Design the side wall of a heavy crane's ground track where two track sections bolt together. The wall stands between a top and a bottom flange that are 320 mm apart, and ends flush with the joint. The next wall is butt-welded on 4,740 mm from the joint. Outside it lies a 16 mm splice plate; inside, a steel block 60 mm thick is centred 80 mm from the joint. M24 bolts pass from the splice plate through the wall into threads in the block, 80 mm from the joint and 70 mm above and below mid-height. Two such walls, with 290 mm between them, share wheel loads of up to 289 kN at 267 mm pitch. The wheels are 130 mm wide and run midway between the walls, or up to 12 mm to either side. The sections are parted and rejoined outdoors at every job, and 96 walls are used a year.

When a wheel runs 12 mm off the middle, the nearer wall takes 157/290 of its load, about 156 kN. The wheel's edge is then 68 mm from that wall, and the load spreads across the flange at about 45 degrees, so it reaches 136 mm of wall, or 68 mm at the joint, where it can spread only one way. At 15 mm thick that is 77 MPa, and 153 MPa at the joint, against the 355 MPa at which S355 yields. The wall's height is only 21 times its thickness, so buckling doesn't govern.

It is an S355 flat, 320 x 15, sawn to 4,740 mm. Stock of the right width leaves only the end cuts, two holes and a weld bevel to make. Between square ends the weld can't go through 15 mm, so the butt-welded end has a bevel of 30 degrees on the outside, down to a 2 mm nose that the first run melts through. The bevel runs 7.5 mm back. The same bevel is asked of the next wall's designer, so that the two ends make a V of 60 degrees. The holes lie evenly about mid-height, so one piece serves as either wall of the track: it is turned about its length until the bevel faces out.

The holes are 26 mm, clear of the M24 thread. The bolts have to find the block through both splice plate and wall on site, so the thread belongs in the block and the wall only needs room. The wall carries no thread that could be damaged when the track is taken apart. From hole edge to flange there are 77 mm, which leaves the long welds undisturbed. Paint goes on after welding.

CAD program (CadQuery, mm):

```python
"""Track joint web: the wall lies along z, from the butt-welded end at z = 0 to the joint at z = 4740; x is measured from mid-height, and y points out of the track."""

import cadquery as cq

CLEAR = {3: 3.2, 4: 4.5, 6: 6.6, 10: 11, 12: 13.5, 16: 17.5, 20: 22, 24: 26}  # clearance holes, ISO 273
TRACK_L = 19000
TRACK_H = 400
TRACK_FLANGE = 35
TRACK_WEB = 15
WEB_NOSE = 2  # what the weld bevel leaves of the butt-welded end
TRACK_END = 20
TRACK_LENGTHS = 4  # two butt-welded lengths make a section of 9.5 m, as the saw takes 6 m
TRACK_CUT = (TRACK_L - 2 * TRACK_END) / TRACK_LENGTHS
WEAR_STRIP = (170, 10)
TRACK_TOP = TRACK_H - WEAR_STRIP[1]
TRACK_WEB_H = TRACK_TOP - 2 * TRACK_FLANGE
FISH_BOLTS = (160, 140)


def both(points):
    """A symmetric outline from its right half."""
    return [*points, *[(-x, y) for x, y in reversed(points)]]


w = TRACK_WEB_H
h = TRACK_WEB
length = TRACK_CUT
holes = both([(FISH_BOLTS[1] / 2, TRACK_CUT - FISH_BOLTS[0] / 2)])
d = CLEAR[24]
back = (h - WEB_NOSE) / 3**0.5  # a bevel of 30 degrees

# the weld bevel, on the outside
bevel = (
    cq.Workplane("YZ")
    .polyline([(WEB_NOSE - h / 2, 0), (h / 2, 0), (h / 2, back)])
    .close()
    .extrude(w, both=True)
)
bolts = cq.Workplane("XZ").pushPoints(holes).circle(d / 2).extrude(h, both=True)

result = cq.Workplane("XY").rect(w, h).extrude(length).cut(bevel).cut(bolts)
```
